This piece forms one long side of a pale-oak table top, 1,520 × 710 × 32 mm with 50 mm corner radii, and meets the end pieces on the corners' bisectors; 3,000 are needed a year. Measured inward from the top's outer edges, a square-cornered panel begins at 35 mm, its border 16 mm thick and flush with the show face, while a rail 72 mm wide and 25 mm high is glued underneath from 11 mm inward. The edge must show fine lengthwise lines that continue round the corners, and with the rail it carries 900 N midway between posts 1,386 mm apart, but the shop's profile cutters run only on straight lengths and its router has a 6 mm ball cutter for curved work.

Solid oak suits the look and takes knocks. The straight section is moulded, the ends are mitre-sawn, and the router then cuts half a corner at each end. The strip is 50 mm wide so that it contains the whole corner radius.

Five reeds of 3.2 mm radius fill the 32 mm edge. The roots between them have a 3 mm radius, which the 6 mm ball cutter can follow round the corner.

A rebate leaves a ledge 15 mm wide and 16 mm high, so the panel's 16 mm border finishes flush. The lip outside it is 35 mm wide, narrowing to 29 mm at the mitre because the panel's corner is square. An 8 mm dowel hole, 19 mm deep, enters each mitre square to its face and lines up the reeds. The flat underside takes the rail's glue; together they make a beam 57 mm deep for the 900 N.

The model, in CadQuery:

```python
"""Long edging; y runs outward from its inner edge, 50 mm inside the top's outer edge, and z up from its underside."""

from math import asin, cos, degrees, radians, sin, sqrt
import cadquery as cq

LENGTH = 1520
TOP_T = 32
TOP_R = 50
REEDS = 5
ROOT_R = 3  # between the reeds
TOP_PANEL_T, EDGING_W, EDGING_LIP = 18, 50, 35  # veneered panel in a rebated edging with dowelled mitres
MITRE_DOWEL_R = 35  # from the corner's centre
SEAT = 2
DOWEL_D = 8
DOWEL_L = 36
TIP_ROOM = 1
TOP_LEDGE = TOP_T - TOP_PANEL_T + SEAT
REED_R = TOP_T / REEDS / 2
REED_Y = TOP_R - REED_R
REED_ANGLE = degrees(asin(REED_R / (REED_R + ROOT_R)))  # where a reed runs into the root


def dowel_hole(at, along):
    """A hole by its mouth and direction."""
    plane = cq.Plane(origin=at, normal=along)
    return cq.Workplane(plane).circle(DOWEL_D / 2).extrude(DOWEL_L / 2 + TIP_ROOM)


def mitre_holes(length):
    r = MITRE_DOWEL_R / sqrt(2)
    return [dowel_hole((s * (length / 2 - TOP_R + r), r, TOP_T / 2), (-s, 1, 0)) for s in (-1, 1)]


def edging_section(x):
    back, lip = TOP_R - EDGING_W, TOP_R - EDGING_LIP
    root_y = REED_Y + (REED_R + ROOT_R) * cos(radians(REED_ANGLE))
    join_y = REED_Y + REED_R * cos(radians(REED_ANGLE))
    join_z = REED_R * sin(radians(REED_ANGLE))
    section = cq.Workplane("YZ", origin=(x, 0, 0)).moveTo(REED_Y, 0)
    for i in range(REEDS):
        z = (2 * i + 1) * REED_R
        if i < REEDS - 1:
            section = (
                section.threePointArc((REED_Y + REED_R, z), (join_y, z + join_z))
                .threePointArc((root_y - ROOT_R, z + REED_R), (join_y, z + 2 * REED_R - join_z))
            )
        else:
            section = section.threePointArc((REED_Y + REED_R, z), (REED_Y, TOP_T))
    return (
        section.lineTo(lip, TOP_T)
        .lineTo(lip, TOP_LEDGE)
        .lineTo(back, TOP_LEDGE)
        .lineTo(back, 0)
        .close()
    )


length = LENGTH

# With no reed cutter to run round the glued top, the corners are cut on the strips, and dowels bring them into line
straight = length / 2 - TOP_R
piece = edging_section(0).extrude(straight, both=True)
for s in (-1, 1):
    piece = piece.union(edging_section(s * straight).revolve(45, (0, 0, 0), (0, -s, 0)))

piece = piece.cut(
    cq.Workplane("XY", origin=(0, TOP_R - EDGING_LIP - EDGING_W, TOP_LEDGE))
    .box(length, EDGING_W, TOP_T, centered=(True, False, False))
)
for hole in mitre_holes(length):
    piece = piece.cut(hole)

result = piece
```
